A belt drive runs in the upper left side of a robot's lower arm and needs a cover that looks like part of the arm. Zero is the shoulder axis at mid-width: x forward, y left, z up to the elbow axis at 445.

The seat is flat at y = 86, with M4 threads at (64, 453), (-61, 453), (-70, 311) and (38, 246). Its lower edge runs from (-105, 318) to (-2, 232), round a 90 mm radius, and on to (75, 232). Above that the cover follows the arm's skin: about 130 to 140 mm deep, 12 mm edge rounding, a round top of 70 mm radius about (1.5, 457), and a side that bulges 6 mm to y = 103.

The motor's pulley, Ø40, reaches y = 94 at (-8, 255). The gear's shaft also ends at y = 94, on the elbow axis. Hands will lean on it. The shop is dry and dusty. We build 1,500 arms a year.

The shape is a shallow curved shell, 17 mm deep, and 1,500 a year justifies a mould. ABS with a 2.5 mm wall gives a stiff cover that matches the painted arm. Everything draws one way, off the seat.

The pulley is the awkward neighbour. Its centre lies only about 12.6 mm inside the rounded lower edge and its radius is 20 mm, so it reaches some 7 mm past the cover. A plain end wall would hit it. I notch the wall with a 52 mm round relief up to y = 96.5, which leaves 2.5 mm over the pulley's face.

The four screws sit in pockets open toward the rim, so their heads lie below the skin. Each pocket has a 4 mm floor, thicker than the wall because the screw clamps there. Inside, walls and bosses meet the skin in a 1.25 mm radius, half the wall, which spares the corners without a thick spot that would sink. Along the lower edge, where the arm is milled together with the seat, a 0.5 mm seam takes up the moulding's scatter and the play of the screws. Round the rest the rim sits on the seat with no gap, flush with the arm's skin, so the casting's scatter shows as a small step.

CAD program (FreeCAD, mm):

```python
"""Arm cover left."""

import math

import FreeCAD as App
import Part
from FreeCAD import Vector

DRAFT = 1.3
SEAM = 0.5
HUB_HALF = 59
ARM_ROWS = ((0, -81, 81, HUB_HALF, 3, 0.3), (20, -81, 78.5, HUB_HALF, 3, 0.3), (45, -82, 68, HUB_HALF, 3, 0.3), (75, -82, 56, HUB_HALF, 5, 0.4),
            (108, -83, 49, HUB_HALF, 7, 1), (135, -83, 46, 60, 9, 3), (165, -83, 45, 75, 11, 5), (200, -83, 44, 96, 12, 6), (235, -82, 45, 102, 12, 6),
            (290, -80, 50, 103, 12, 6), (350, -75, 58, 103, 12, 6), (410, -71, 68, 103, 12, 6), (457, -69, 72, 103, 12, 6))
J3_MOTOR, J3_BELT_Y = (-8, 255), 88
LEVEL = 86
EDGE = ((-105, 318, 12), (-2, 232, 90), (75, 232, 12), (100, 550, 12), (-105, 550, 12))
SCREWS = ((64, 453, 0), (-61, 453, 180), (-70, 311, 180), (38, 246, 0))
SCREW_CLEAR, SCREW_HEAD = 4.5, 7
LIFT, WALL = 4, 2.5
POCKET_ROUND, RUN_OUT = 0.6, 0.9  # round the floor of a screw's pocket; how far the fillets inside run on past the seat


def outline(corners, y, grow=0):
    """A wire across Y through corners (x, z, radius)."""
    arcs = []
    for i, (x, z, radius) in enumerate(corners):
        corner = Vector(x, y, z)
        before, after = corners[i - 1], corners[(i + 1) % len(corners)]
        p = (Vector(before[0], y, before[1]) - corner).normalize()
        q = (Vector(after[0], y, after[1]) - corner).normalize()
        middle = (p + q).normalize()
        half_angle = p.getAngle(q) / 2
        centre = corner + middle * (radius / math.sin(half_angle))
        reach = radius / math.tan(half_angle)
        scale = (radius + grow) / radius
        arcs.append((centre + (corner + p * reach - centre) * scale,
                     centre - middle * (radius + grow),
                     centre + (corner + q * reach - centre) * scale))
    edges = []
    for i, arc in enumerate(arcs):
        edges.append(Part.Arc(*arc).toShape())
        edges.append(Part.LineSegment(arc[2], arcs[(i + 1) % len(arcs)][0]).toShape())
    return Part.Wire(edges)


def obround(u, v, turn, y, radius):
    """A slot across Y that runs 24 outward from a screw."""
    angle = math.radians(turn)
    d = Vector(math.cos(angle), 0, math.sin(angle))
    n = Vector(-math.sin(angle), 0, math.cos(angle))
    a = Vector(u, y, v)
    b = a + d * 24
    return Part.Wire([
        Part.Arc(a + n * radius, a - d * radius, a - n * radius).toShape(),
        Part.LineSegment(a - n * radius, b - n * radius).toShape(),
        Part.Arc(b - n * radius, b + d * radius, b + n * radius).toShape(),
        Part.LineSegment(b + n * radius, a + n * radius).toShape(),
    ])


def boss(diameter, start, end, point, taper):
    """A round boss along Y from one level to another."""
    height = end - start
    return Part.makeCone(diameter / 2, diameter / 2 - height * math.tan(math.radians(taper)), height,
                         Vector(point[0], start, point[1]), Vector(0, 1, 0))


def creases(shape):
    """The edges at which faces meet at an angle."""
    found = []
    for edge in shape.Edges:
        if edge.Degenerated:
            continue
        point = edge.valueAt((edge.FirstParameter + edge.LastParameter) / 2)
        normals = [face.normalAt(*face.Surface.parameter(point)) for face in shape.ancestorsOfType(edge, Part.Face)]
        if len(normals) > 1 and normals[0].cross(normals[-1]).Length > math.sin(math.radians(8)):
            found.append((edge, point))
    return found


def eased(rows, count):
    """Rows at even steps, on curves through the given ones that level out at both ends."""
    rates = [[(v - u) / (b[0] - a[0]) for u, v in zip(a, b)] for a, b in zip(rows, rows[1:])]
    level = [1] + [0] * (len(rows[0]) - 1)
    slopes = [level, *([2 * p * q / (p + q) if p * q > 0 else 0 for p, q in zip(a, b)] for a, b in zip(rates, rates[1:])), level]
    for i in range(count + 1):
        s = rows[0][0] + (rows[-1][0] - rows[0][0]) * i / count
        k = max(j for j in range(len(rows) - 1) if rows[j][0] <= s)
        h = rows[k + 1][0] - rows[k][0]
        t = (s - rows[k][0]) / h
        yield [(1 + 2 * t) * (1 - t) ** 2 * a + t * (1 - t) ** 2 * h * p + t * t * (3 - 2 * t) * b + t * t * (t - 1) * h * q
               for a, b, p, q in zip(rows[k], rows[k + 1], slopes[k], slopes[k + 1])]


def bezier(points):
    curve = Part.BezierCurve()
    curve.setPoles(points)
    return curve.toShape()


def half_section(s, middle, edge, half, corner, crown):
    """Half a link's section: a face drafted from the parting, two corners, and half of each crowned side."""
    sign, lean = math.copysign(1, edge - middle), math.tan(math.radians(DRAFT))
    a = Vector(abs(edge - middle) - lean * (half - crown - corner), half - crown - corner, 0)
    b = Vector(a.x - corner, half - crown, 0)
    fall = 2 * crown / b.x
    rise = corner * (1 - fall) / (1 - fall * lean)
    knee = a + Vector(-lean * rise, rise, 0)
    spans = [[Vector(abs(edge - middle), 0, 0), a], [a, knee, b], [b, Vector(b.x / 2, half, 0), Vector(0, half, 0)]]
    return [bezier([Vector(middle + sign * p.x, side * p.y, s) for p in span]) for side in (1, -1) for span in spans]


def arm_skin(wall=0):
    """The arm lofted through its rows, with a barrel at the last row. With a wall: the room inside it."""
    halves = [[half_section(s, (lo + hi) / 2, edge, half - wall, max(corner - 0.7 * wall, 2.5), crown) for edge in (lo + wall, hi - wall)]
              for s, lo, hi, half, corner, crown in eased(ARM_ROWS, 22)]
    wires = [Part.Wire(a[:3] + b[2::-1] + b[3:] + a[:2:-1]) for a, b in halves]
    body = Part.makeLoft(wires, True, False, False, 8)

    s, lo, hi, half = ARM_ROWS[-1][:4]
    middle = (lo + hi) / 2
    spine = Part.LineSegment(Vector(middle, wall - half, s), Vector(middle, half - wall, s)).toShape()
    b = halves[-1][1]
    profile = Part.Face(Part.Wire(b[2::-1] + b[3:] + [spine]))
    barrel = profile.revolve(Vector(middle, 0, s), Vector(0, -1, 0), 180)
    return body.fuse(barrel).Solids[0].toNurbs()


def cover_space(inset, lift):
    """All that lies beyond the cover's seat and within its edge."""
    start, height = LEVEL + lift, 36
    return Part.makeLoft([outline(EDGE, start, -inset),
                          outline(EDGE, start + height, -inset - height * math.tan(math.radians(DRAFT)))], True, True)


def screw_pockets(wall, lift):
    """The pockets in which the cover's screws lie, open toward its rim. With a wall: the bosses behind them."""
    radius = (SCREW_HEAD + 2 + 2 * wall) / 2
    start, height = LEVEL + lift, 32
    pockets = []
    for u, v, turn in SCREWS:
        pocket = Part.makeLoft([obround(u, v, turn, start, radius),
                                obround(u, v, turn, start + height, radius + height * math.tan(math.radians(2)))], True, True)
        if not wall:
            pocket = pocket.makeFillet(POCKET_ROUND, [e for e in pocket.Edges if e.CenterOfMass.y < start + 0.1])
        pockets.append(pocket)
    return pockets


def cover_outside():
    return arm_skin().common(cover_space(SEAM, 0)).cut(screw_pockets(0, LIFT))


def pulley_relief():
    """A notch in the left arm cover's end wall and under the arm's skin beside it, which clears the J3 motor's pulley."""
    return boss(52, LEVEL, J3_BELT_Y + 8.5, J3_MOTOR, 5)


def cover_inside():
    """The room in the cover. End walls and bosses meet the skin in a radius of half the wall."""

    def rounded(room, radius):
        return room.makeFillet(radius, [edge for edge, point in creases(room) if point.y - LEVEL > 0.1 - RUN_OUT])

    room = arm_skin(WALL).common(cover_space(SEAM + WALL, -RUN_OUT)).Solids[0]
    room = rounded(room, WALL / 2)
    room = room.cut(screw_pockets(0.7 * WALL, -1)).Solids[0]
    room = rounded(room, WALL / 2)
    return room.fuse(pulley_relief())


def cover_holes():
    return [boss(SCREW_CLEAR + 0.2, LEVEL, LEVEL + LIFT, screw, 1) for screw in SCREWS]


result = cover_outside().cut(cover_inside()).cut(cover_holes())
Part.show(result)
```
